About once a year, laboratory staff change a lamp through an opening in the side of an analyzer. This part closes that opening.

- The opening is 120 wide and 90 high with R8 corners, in a flat, white, 1.5 mm steel panel. Measure from its centre.
- The panel has M4 threads at 70 mm to the left and right, at mid-height.
- The deck's edge runs 66 mm above the centre.
- Outside, it may stand out by up to 10 mm.
- The 20 W lamp's housing is about 170 mm behind the panel.
- Staff have one hex key and no training. They touch the part with the power on.
- It gets wiped with cleaning fluid, and is pressed by hand.
- 500 a year.

A flat plate laid over the opening is enough; a flush one would need a rebate or brackets in the panel. White ABS sheet needs no coating and, unlike steel, no earth strap, although people touch it. The lamp is far enough away for ABS.

The plate is 160 × 110 and milled from sheet, so there is no tool to pay for. A laser would melt and scorch the edges of ABS, and give off hydrogen cyanide. It laps the opening by 20 mm at each end, which puts the 4.5 mm screw holes midway between the opening's edge and the plate's end. Above and below it laps by 10 mm. It thus rests on the panel all round, and a hand pressing on it bends it only across the 90 mm opening. That is why 3 mm will do. The upper edge stays 11 mm below the deck's edge. Corners are R8, like the opening's.

The part in CadQuery (millimetres):

```python
"""Lamp hatch, drawn in its place on the analyzer.

The opening's centre, on the panel's outer face, is at (-360, 175, 215). Z is up, and -X points out of the analyzer.
"""

import cadquery as cq

CLEAR = {3: 3.4, 4: 4.5, 6: 6.6}
HALF_W = 360
SHELL_T = 3
HATCH, HATCH_AT, HATCH_LAP = (120, 90), (175, 215), (20, 10)  # the way to the lamp, in the left side
HATCH_SCREWS = [(HATCH_AT[0] + s * (HATCH[0] + HATCH_LAP[0]) / 2, HATCH_AT[1]) for s in (-1, 1)]

hatch = (
    cq.Workplane("YZ", origin=(-HALF_W, 0, 0))
    .pushPoints([HATCH_AT])
    .rect(*(size + 2 * lap for size, lap in zip(HATCH, HATCH_LAP)))
    .extrude(-SHELL_T)
    .edges("|X")
    .fillet(8)
    .pushPoints(HATCH_SCREWS)
    .hole(CLEAR[4])
)

result = hatch
```
